An encoder with bearings of its own sits on the end of a motor shaft. We need the piece that stops its housing from turning, yet lets it follow the shaft by 0.07 mm across in any direction and 0.8 mm along. The side push on its bearings should stay below 50 N.

Zero is the rear shield's seat, on the shaft's axis. The shield has two M3 threads at x = ±28.5 mm, in a round recess of 64 mm. The housing has two 6 mm pads at a height of 3.5 mm, with M2.5 threads at y = ±16.5 mm; the rest of it starts at 5 mm and is 50 mm across. The shaft in the middle is 16 mm across up to a height of 2.5 mm, and about 9 mm beyond that.

The housing must be adjustable by 12 degrees each way and then clamped. It runs warm and dry. 5,000 a year.

Play or friction here would show up as angle error, so the coupling is one leaf spring without joints. It is blanked from 0.25 mm stainless spring strip, and its legs and feet are bent on a multi-slide.

Two upright legs, 20 mm wide at x = ±22.5 mm, bend easily along x but are stiff along y. The y movement comes from two straps, 2 mm wide beside slots 30 mm long, which carry the housing's screws in 6 mm eyes and also bend along the shaft. Turning loads legs and straps in their stiff directions. I estimate 500 to 600 N/mm each way across, so 0.07 mm pushes with about 40 N; this is to be tested.

The feet have curved slots, 3.4 mm wide on the 28.5 mm radius, that give the 12 degrees each way. They end at a radius of 31.7 mm, inside the recess. An 18 mm hole clears the shaft.

The part in build123d (millimetres):

```python
"""Encoder coupling. A leaf spring that holds the encoder against turning, and lets it follow the shaft's end: 0.8 along it, and 0.07 across, one way by its legs and the other by its straps."""

from build123d import *

CLEAR_DRILL = {2.5: 2.9, 3: 3.4, 4: 4.5, 5: 5.5, 6: 6.6, 10: 11}
COUPLING_T, COUPLING_H, COUPLING_R, COUPLING_W, COUPLING_LEG_AT = 0.25, 3.5, 1, 20, 22.5
COUPLING_L, COUPLING_BORE, COUPLING_SCREW_AT, COUPLING_PAD_D, COUPLING_HOLE_D = 38, 18, 16.5, 6, 2.7
COUPLING_SPAN = 2 * COUPLING_SCREW_AT + COUPLING_PAD_D
STRAP_W, STRAP_L, STRAP_SLOT_W = 2, 30, 3
FOOT_SCREW_AT = 28.5
FOOT_TO = 31.7
PHASING = 12
COUPLING_PLACES = [(0, -COUPLING_SCREW_AT), (0, COUPLING_SCREW_AT)]


def both_sides(side):
    return side + [(-x, y) for x, y in side[::-1]]


def coupling_outline():
    """The coupling from above: a plate, two straps whose eyes take the housing's screws, and two arms whose feet have the phasing slots."""
    with BuildSketch() as outline:
        Rectangle(2 * FOOT_TO, COUPLING_W)
        Circle(FOOT_TO, mode=Mode.INTERSECT)
        RectangleRounded(COUPLING_L, 2 * COUPLING_SCREW_AT + STRAP_W, 2 * COUPLING_R)
        fillet([v for v in outline.vertices() if abs(abs(v.Y) - COUPLING_W / 2) < 0.01], 2 * COUPLING_R)
        with GridLocations(0, 2 * COUPLING_SCREW_AT - STRAP_W - STRAP_SLOT_W, 1, 2):
            SlotOverall(STRAP_L, STRAP_SLOT_W, mode=Mode.SUBTRACT)
        with Locations(*COUPLING_PLACES):
            Circle(COUPLING_PAD_D / 2)
        fillet([v for v in outline.vertices() if abs(v.X) < COUPLING_PAD_D / 2], COUPLING_R)
        Circle(COUPLING_BORE / 2, mode=Mode.SUBTRACT)
        with Locations(*COUPLING_PLACES):
            Circle(COUPLING_HOLE_D / 2, mode=Mode.SUBTRACT)
        for turn in (0, 180):
            SlotArc(Edge.make_circle(FOOT_SCREW_AT, start_angle=turn - PHASING, end_angle=turn + PHASING), CLEAR_DRILL[3], mode=Mode.SUBTRACT)
    return outline.sketch


leg, under = COUPLING_LEG_AT, COUPLING_H - COUPLING_T
lower = [(FOOT_TO + 1, 0), (leg, 0), (leg, under)]
upper = [(FOOT_TO + 1, COUPLING_T), (leg + COUPLING_T, COUPLING_T), (leg + COUPLING_T, COUPLING_H)]
with BuildPart() as coupling:
    with BuildSketch(Plane.XZ) as section:
        Polygon(*both_sides(upper), *both_sides(lower)[::-1], align=None)
        for corners, radius in (([lower[2], upper[1]], COUPLING_R), ([lower[1], upper[2]], COUPLING_R + COUPLING_T)):
            fillet([section.vertices().sort_by_distance((*p, 0))[0] for p in both_sides(corners)], radius)
    extrude(amount=COUPLING_SPAN, both=True)
    extrude(coupling_outline(), COUPLING_H, (0, 0, 1), mode=Mode.INTERSECT)

result = coupling.part
```
